The extract of a gas valve box ends in a flanged collar on its roof, with a 97.6 mm bore. The building's own duct is 101.6 mm in diameter. Between them we want a short straight length that the site can join to its duct and unbolt from the box.

At its lower end it fits a 3 mm stainless flange with a 101.8 mm bore, level with the flange's underside. That joint is 1,652 mm above the floor. The upper end is plain and matches the site's duct.

It carries 100 m³/h of room air, possibly with traces of acetylene, under slight suction at 10 to 40 °C. The building holds its own duct, so this piece bears only its own weight. Make 200 a year.

Both ends ask for the same outside diameter, so this is a plain length of 101.6 mm tube, sawn square. It enters the flange with 0.1 mm all round, close enough to weld without filling a gap.

I use stainless 304 with a 1.5 mm wall. It welds to the stainless flange and needs no paint, so nothing is damaged when the site works on the upper end, and the cut edge doesn't rust.

The bore is 98.6 mm, 1 mm wider than the collar's below. Air rising from the box therefore meets no edge. The speed is 0.0278 m³/s / 0.00764 m² = 3.6 m/s, which costs almost no pressure over such a short piece.

It is 200 mm long and weighs about 0.75 kg, light enough to lift off with one hand once the flange is unbolted.

The part in OpenSCAD (millimetres):

```openscad
// Duct.

$fn = 192;

COLLAR_D = 101.6;
DUCT_L = 200;
DUCT_WALL = 1.5;  // the duct runs on into the building's exhaust
eps = 0.01;

outer = COLLAR_D;
inner = COLLAR_D - 2 * DUCT_WALL;
high = DUCT_L;

// A cylinder on the z axis.
module step(d, z0, z1) {
    translate([0, 0, z0])
        cylinder(d = d, h = z1 - z0);
}

module bore(d, z0, z1) {
    step(d, z0 - eps, z1 + eps);
}

difference() {
    step(outer, 0, high);
    bore(inner, 0, high);
}
```
